Sixteen cables, up to 11 mm thick, leave the top of the packer's electrical cabinet and climb to a duct under the roof. They need a rigid cover over the open stretch.

With the floor as z = 0, the cabinet's steel roof is at z = 1,850 and has a round 100 mm hole. A rubber cable entry snaps into it from below, and its lip stands 2 mm above the roof and is 102 mm across. Centre your part on the hole; you may weld it to the roof. The lowest cables turn off sideways at z = 2,196 and must not rub on an edge as they bend. Nothing bears on the cover except an occasional knock. The hall is dry. 20 a year.

The cover is a straight shaft of constant section, so a piece of square tube does it with two saw cuts and one weld round the foot. Folding it from sheet would add bends and a seam for no gain at 20 a year.

I choose 120 × 120 × 3 mm S235 tube. It is 114 mm wide inside, which clears the entry's 102 mm lip by 6 mm on each side, so the rubber can be snapped in after the tube is welded on. The 3 mm wall welds easily to the cabinet's roof and shrugs off knocks.

It is 310 mm long and ends at z = 2,160. That leaves 36 mm below the axis of the lowest cables, so they begin their bend near the mouth and pass over the rim instead of being dragged round it. It has no holes.

The model, in build123d:

```python
"""Cable riser."""

import math
from collections import namedtuple
from functools import cache
from build123d import *

HEIGHT = 2340
BIG = 160
MID = 80
SMALL_WALL = 3
UNDERSIDE = 110
BASE_TOP = UNDERSIDE + BIG
LINTEL = HEIGHT - BIG
CABINET_Z = (BASE_TOP + MID, 1850)
CUT = Mode.SUBTRACT
FROM_BASE = (Align.CENTER, Align.CENTER, Align.MIN)
PITCH = {3: 0.5, 4: 0.7, 5: 0.8, 6: 1, 8: 1.25, 10: 1.5, 12: 1.75, 14: 1.5, 16: 1.5, 20: 2.5, 22: 1.5}
SAW_PLANE = {"X": Plane.YZ, "Y": Plane.ZX, "Z": Plane.XY}
Bar = namedtuple("Bar", "section axis lo hi holes start end", defaults=((), (0, 0), (0, 0)))  # start, end: (mitre, bevel)


def tan(degrees):
    return math.tan(math.radians(degrees))


def outline(points):
    """A flat face through (u, v) or (u, v, corner radius)."""
    flat = [p[:2] for p in points]
    if sum(a[0] * b[1] - a[1] * b[0] for a, b in zip(flat, flat[1:] + flat[:1])) < 0:
        flat.reverse()
    with BuildSketch() as face:
        Polygon(*flat, align=None)
        for u, v, radius in (p for p in points if len(p) == 3):
            fillet(face.vertices().sort_by_distance((u, v, 0))[0], radius)
    return face.sketch


def oblong(u0, u1, v0, v1, radius=0):
    return outline([(u, v, radius) if radius else (u, v) for u, v in ((u0, v0), (u1, v0), (u1, v1), (u0, v1))])


def boss(d, starts, along, length, mode=Mode.ADD):
    """Cylinders from one start point, or from a list of them."""
    with Locations(*[Plane(p, z_dir=along).location for p in (starts if isinstance(starts, list) else [starts])]):
        Cylinder(d / 2, length, align=FROM_BASE, mode=mode)


def bore(*groups):
    """Sinks holes. A blind thread has its core hole three pitches deeper."""
    for h in groups:
        boss(h.d, list(h.points), h.along, h.depth, CUT)
        if h.kind == "tap" and h.blind:
            boss(round(h.d - PITCH[h.d], 1), list(h.points), h.along, h.depth + 3 * PITCH[h.d], CUT)


def sawn(bar):
    """A length of tube, flat bar or profile, with its mitres and holes."""
    plane = SAW_PLANE[bar.axis]
    with BuildPart() as piece:
        with BuildSketch(plane.offset(bar.lo - BIG)):
            if callable(bar.section):
                add(bar.section())
            else:
                w, h, wall, radius = bar.section
                add(oblong(-w / 2, w / 2, -h / 2, h / 2, radius))
                if wall:
                    RectangleRounded(w - 2 * wall, h - 2 * wall, radius - wall, mode=CUT)
        extrude(amount=bar.hi - bar.lo + 2 * BIG)
        for where, (mitre, bevel), keep in ((bar.lo, bar.start, Keep.TOP), (bar.hi, bar.end, Keep.BOTTOM)):
            split(bisect_by=Plane(plane.z_dir * where, z_dir=plane.z_dir - plane.x_dir * tan(mitre) - plane.y_dir * tan(bevel)), keep=keep)
        bore(*bar.holes)
    return piece.part


CABLE_RISER = Bar((120, 120, SMALL_WALL, 5), "Z", CABINET_Z[1], LINTEL - 20)


@cache
def make_cable_riser():
    return sawn(CABLE_RISER)


result = make_cable_riser()
```
